- It carries the foot of a gas spring inside a monitor arm's elbow. A screw moves it up and down to suit the screen's weight.
- Datum: the axis of that screw, vertical, M6 with 1 mm pitch, class 8.8, threaded all along. The screw floats sideways a little.
- The pocket's rear wall is flat, 7.5 mm behind the axis. The pocket is 17 mm wide there, and open in front.
- From the pocket's floor, at the rear wall, to a cross rivet above there are 32.5 mm. The rivet is 6 mm thick, and its centre is 10 mm in front of the axis. Toward the front the floor falls by 8 degrees. The travel must be at least 17 mm.
- The spring's eye is 10 mm thick and 16 mm in diameter, on a hardened pin of 8 x 16 mm, 13.5 mm in front of the axis. It swings from 50 degrees up to 20 degrees down.
- Load: 700 N along the spring, towards the pocket.
- It must not turn with the screw, nor bend it.
- 60,000 a year.

Seen from above, everything this part does fits one outline: a block with two ears in front. That suits pressing and sintering in steel, with the screw's hole formed by a core rod. Only the thread and the cross hole are machined.

The back is a flat face 14 mm wide, 7.4 mm behind the screw's axis. It lies on the pocket's wall, which takes the spring's backward push and stops the slider turning; the screw floats, so that push doesn't bend it. The downward push does. At 50 degrees up it is 536 N, 13.5 mm in front of the screw, or 7.2 N m. The wall, pressed with 450 N, returns at most 450 × 7.5 = 3.4 N m, at the block's lower edge. The other 3.9 N m bends the screw: 360 MPa in its 4.77 mm core, with 30 MPa of tension on top. Class 8.8 yields at 640 MPa, so the screw flexes but doesn't stay bent.

A height of 15 mm leaves 17.5 mm of travel, and gives the M6 thread 15 turns. The eye stands out 0.5 mm above and below. At the bottom the sloping floor clears it. At the top the rivet's centre is 3.5 mm behind the pin's and 10.5 mm above it, so 11.07 mm away; the two radii take 11 mm, and the eye just passes.

The ears are 2.7 mm thick, with 10.6 mm between them for the 10 mm eye. The slot ends 5.2 mm in front of the axis, which clears the eye's rim and leaves 2.2 mm of metal before the thread. On the pin the pressure is 700 / (2 × 2.7 × 8) = 16 MPa. The hole is reamed 0.02 mm small, so the pin is a press fit.

The part in OpenSCAD (millimetres):

```openscad
// Slider.

$fn = 96;

PIVOT_D = 8;
ADJUSTER_Y = 1.5;
POCKET_BACK = 9;
SLIDER_W = 16;
SLIDER_H = 15;
SLIDER_EYE = 13.5;
SLIDER_NOSE = 7;
EYE_D = 16;
EYE_T = 10;
PIN_GRIP = 0.02;

nose_y = -SLIDER_EYE - SLIDER_NOSE;
back_y = POCKET_BACK - ADJUSTER_Y - 0.1;
slot_y = EYE_D / 2 - SLIDER_EYE + 0.3;
slot_w = EYE_T + 0.6;

back_r = 1;
nose_r = 1.5;
slot_r = 0.5;
eps = 0.01;

module body_profile() {
    hull()
        for (side = [-1, 1]) {
            translate([side * (SLIDER_W / 2 - back_r), back_y - back_r])
                circle(back_r);
            translate([side * (SLIDER_W / 2 - nose_r), nose_y + nose_r])
                circle(nose_r);
        }
}

module slot_profile() {
    // rounded corners at the floor
    hull() {
        for (side = [-1, 1])
            translate([side * (slot_w / 2 - slot_r), slot_y - slot_r])
                circle(slot_r);
        translate([-slot_w / 2, nose_y - eps])
            square([slot_w, eps]);
    }

    // rounded edges at the mouth
    for (side = [0, 1])
        mirror([side, 0])
            difference() {
                translate([slot_w / 2 - eps, nose_y - eps])
                    square(slot_r + eps);
                translate([slot_w / 2 + slot_r, nose_y + slot_r])
                    circle(slot_r);
            }
}

module slider() {
    difference() {
        // body
        linear_extrude(SLIDER_H, center = true)
            body_profile();

        // slot for the eye
        linear_extrude(SLIDER_H + 2 * eps, center = true)
            slot_profile();

        cylinder(h = SLIDER_H + 2 * eps, r = 3, center = true);  // M6

        // reamed in line; the pin is pressed in
        translate([0, -SLIDER_EYE, 0])
            rotate([0, 90, 0])
                cylinder(h = SLIDER_W + 2 * eps, d = PIVOT_D - PIN_GRIP, center = true);
    }
}

slider();
```
